Owners of a robotic mower can drop a tracker into the roof, under a small hatch. The bay holds the tracker and carries the hatch.

Datum: x from the centre, y forward, z up.

- Tracker: 90 x 80 x 15 mm.
- Roof underside: z = 283.3 at y = 271, falling to 270.6 at y = 424.
- Roof bosses, 8.4 mm across, end at z = 253.5: (±68, 284) and (±69, 386). Pilots for 3.9 mm screws from below.
- Hatch: 3 mm thick, flush, rear edge at y = 288, front edge at y = 414. The roof's opening starts at y = 276, for a finger.
- Hinge pins, 6 mm, on the axis y = 402.5, z = 269.1, from x = ±52.4 to ±64.4. The roof closes over them. The hatch turns 110°.
- Hatch magnet, 8 x 3 mm, with its underside at y = 302, z = 277.7. A like magnet must hold it shut.
- Cable plugs below reach z = 240.
- Rain gets in round the hatch.
- 60,000 a year.

Rain will enter, so the bay is an open tray that drains through a 5 mm hole near its front end. It is moulded in ASA with 2.5 mm walls. The floor's top lies at z = 253.5, where the roof's bosses end, so four screws from below clamp it there. Its underside stays 11 mm above the plugs.

At the rear a hollow step rises to z = 276. It forms a finger recess about 10 mm deep behind the hatch. A thin wall ahead of it stands up to the hatch's underside and is its rest when shut. The tracker lies in front, with 17 mm or more under the shut hatch.

Two ribs on the floor keep the tracker there, 8 mm high at y = 395, from x = ±10 to ±50. On a plain floor it could slide about 33 mm forward, over the drain and under the hinge, where the hatch's front end swings down to 3 mm above the floor; the hatch would then jam on it after about 15° of its 110°. Behind the ribs the tracker has 86 mm for its 80 mm side, so it goes in with its 90 mm side across the mower. The shut hatch leaves 11 mm above them, too little for a tracker 15 mm thick to climb over. Water still runs between them to the drain.

The hinge pins drop into two upright ribs with round-bottomed slots 6.4 mm wide. The roof keeps them down, so no separate pin is needed. A second rib outside each slot stops the hatch from shifting sideways.

A post holds the second magnet 1 mm below the hatch's, close enough to pull without touching.

The model, in CadQuery:

```python
"""Hatch bay."""

import math
import cadquery as cq

WALL = 3.0  # housings
DRAFT = math.tan(math.radians(1.2))
RIB_DRAFT = math.tan(math.radians(0.6))
BIG = (3.9, 13, 7.4, 3.2, 3.1, 4.6, 8.4)
ROOF_TOP, ROOF_CREST, ROOF_BEND, ROOF_SLOPE = 309, -115, 110, 0.083
MAGNET = (8, 3)
HATCH, HATCH_GRIP_Y, HATCH_GRIP_DEEP = ((52.5, 288, 7), (59, 414, 7)), 276, 10
HINGE_Y = 403
HINGE_DEPTH = 6.3
HINGE_PIN = 6
CATCH_Y = 302
TRACKER_STOP = (395, 10, 50, 8)  # two ribs that keep the tracker clear of the hatch's front end: y, from x, to x, height
BAY_Z, BAY, BAY_SCREWS = 251, ((78, 271, 8), (78, 424, 8)), ((68, 284), (69, 386))
TRAY_WALL = 2.5
TRAY_CORNER = TRAY_WALL / 2


def between(table, at):
    """The value that a table of (place, value) has at a place."""
    (a, u), (b, v) = next((pair for pair in zip(table, table[1:]) if at <= pair[1][0]), table[-2:])
    return u + (v - u) * (at - a) / (b - a)


def both(points):
    """Points on the right, and their twins on the left."""
    return [(s * p[0], *p[1:]) for p in points for s in (1, -1)]


def contour(corners, z=0.0, inset=0.0):
    """A rectangle at a height, from its two right corners (x, y, radius), moved inward by inset."""
    (x, front, front_radius), (_, rear, rear_radius) = corners
    sketch = (
        cq.Sketch()
        .push([(0, (front + rear) / 2)])
        .rect(2 * (x - inset), rear - front - 2 * inset)
        .reset()
    )
    for end, radius in (("<Y", front_radius), (">Y", rear_radius)):
        if radius:
            sketch = sketch.vertices(end).fillet(radius - inset).reset()
    return sketch.moved(cq.Location((0, 0, z)))


def drafted(corners, root, tip, inset=0.0):
    """A body or a room that narrows from its root to its tip."""
    return (
        cq.Workplane()
        .placeSketch(contour(corners, root, inset), contour(corners, tip, inset + abs(tip - root) * DRAFT))
        .loft(ruled=True)
    )


def turned(profile, y):
    """A round piece, from (radius, height) corners."""
    return cq.Workplane("XZ", origin=(0, y, 0)).polyline(profile).close().revolve(360, (0, 0, 0), (0, 1, 0))


def peg(y, d, root, tip):
    """A round boss, d across at its tip."""
    return turned([(0, root), (d / 2 + (tip - root) * RIB_DRAFT, root), (d / 2, tip), (0, tip)], y)


def rib(a, b, root, tip, thick=1.6):
    """A drafted rib from a to b, along x or y, thick at its tip."""
    width, depth = abs(b[0] - a[0]) or thick, abs(b[1] - a[1]) or thick
    spread = 2 * (tip - root) * RIB_DRAFT
    return (
        cq.Workplane(origin=((a[0] + b[0]) / 2, (a[1] + b[1]) / 2, root))
        .rect(width + spread, depth + spread)
        .workplane(offset=tip - root)
        .rect(width, depth)
        .loft(ruled=True)
    )


def roof_z(y):
    """Height of the roof's top face."""
    bent = min(max(y - ROOF_CREST, 0), ROOF_BEND - ROOF_CREST)
    return ROOF_TOP - ROOF_SLOPE * (bent ** 2 / (2 * (ROOF_BEND - ROOF_CREST)) + max(y - ROOF_BEND, 0))


def on_roof(y):
    """The place of a fitting that lies flush in the flat of the roof."""
    return cq.Plane((0, y, roof_z(y)), (1, 0, 0), (0, ROOF_SLOPE, 1))


def above(depth):
    """All that is higher than a depth under the flat of the roof."""
    return cq.Workplane(on_roof(ROOF_BEND)).workplane(offset=-depth).rect(1000, 1000).extrude(100)


catch = on_roof(HINGE_Y).toWorldCoords((0, CATCH_Y - HINGE_Y, -WALL - MAGNET[1]))  # under the hatch's magnet
CATCH_SEAT = round(catch.z - 1 - MAGNET[1], 1)

floor, hinge = BAY_Z + TRAY_WALL, on_roof(HINGE_Y).toWorldCoords((0, 0, -HINGE_DEPTH))
half, rest = between([(y, x) for x, y, _ in HATCH], HINGE_Y), HATCH[0][1] + 4.5

# the floor of the finger recess, and the wall ahead of it on which the hatch rests
x, top = HATCH[0][0] + 6, round(roof_z(HATCH_GRIP_Y) - HATCH_GRIP_DEEP)


def step(rear, r):
    """The right corners of the finger recess."""
    return (x, BAY[0][1] + rear, r), (x, rest + 1.5, TRAY_CORNER + TRAY_WALL + 0.5)


# an open box with the step set into it, which is screwed up against the roof
bay = (
    drafted(BAY, 300, BAY_Z)
    .faces("<Z").edges().fillet(TRAY_CORNER + TRAY_WALL)
    .cut(above(WALL + 0.2))
    .cut(drafted(BAY, 301, floor, TRAY_WALL))
    .union(drafted(step(2, 0), floor - 0.5, top))
)
around_floor = cq.selectors.BoxSelector((-80, 270, floor - 0.1), (80, 425, floor + 0.1))
step_to_wall = cq.selectors.BoxSelector((-x - 1, 273, floor + 1), (x + 1, 275, top + 1))
bay = bay.edges(around_floor + step_to_wall).fillet(TRAY_CORNER)
bay = bay.cut(
    cq.Workplane(origin=(0, 0, BAY_Z - 1)).pushPoints(both(BAY_SCREWS)).circle(BIG[5] / 2).extrude(5)
)

bay = bay.cut(
    drafted(step(1, TRAY_CORNER + TRAY_WALL + 1), BAY_Z - 1, top - TRAY_WALL, TRAY_WALL)
    .faces(">Z").edges().fillet(TRAY_CORNER)
)
bay = bay.union(rib((1 - HATCH[0][0], rest), (HATCH[0][0] - 1, rest), top - 1, 290, 1.4).cut(above(WALL)))

for side in (1, -1):
    bay = (
        bay
        .union(rib((side * (half + 3), hinge.y - 10), (side * (half + 3), hinge.y + 10), floor - 1, hinge.z + 2, 2.6))
        .union(rib((side * (half + 3.2), hinge.y + 5), (side * (half + 7.2), hinge.y + 5), floor - 1, hinge.z - 5))
        .union(rib((side * (half + 7.2), hinge.y - 4), (side * (half + 7.2), hinge.y + 6.2), floor - 1, hinge.z + 1))
    )

r, top = MAGNET[0] / 2 + 0.05, CATCH_SEAT + MAGNET[1]
bay = bay.union(peg(catch.y, MAGNET[0] + 2.6, floor - 1, top))
bay = bay.cut(
    turned([(0, floor), (r - 0.7, floor), (r - 0.5, CATCH_SEAT), (r, CATCH_SEAT), (r, top), (0, top)], catch.y)
)

slot = HINGE_PIN / 2 + 0.2
bay = bay.cut(
    cq.Workplane(origin=(0, hinge.y, hinge.z - slot))
    .box(2 * half + 11, 2 * slot, slot + 5, centered=(True, True, False))
    .edges("|X and <Z").fillet(slot - 0.1)
)

y, near, far, high = TRACKER_STOP
for side in (1, -1):  # water runs between them
    bay = bay.union(rib((side * near, y), (side * far, y), floor - 1, floor + high))

# drain
bay = bay.cut(cq.Workplane(origin=(0, BAY[1][1] - 12, BAY_Z - 1)).circle(2.5).extrude(TRAY_WALL + 2))

result = bay
```
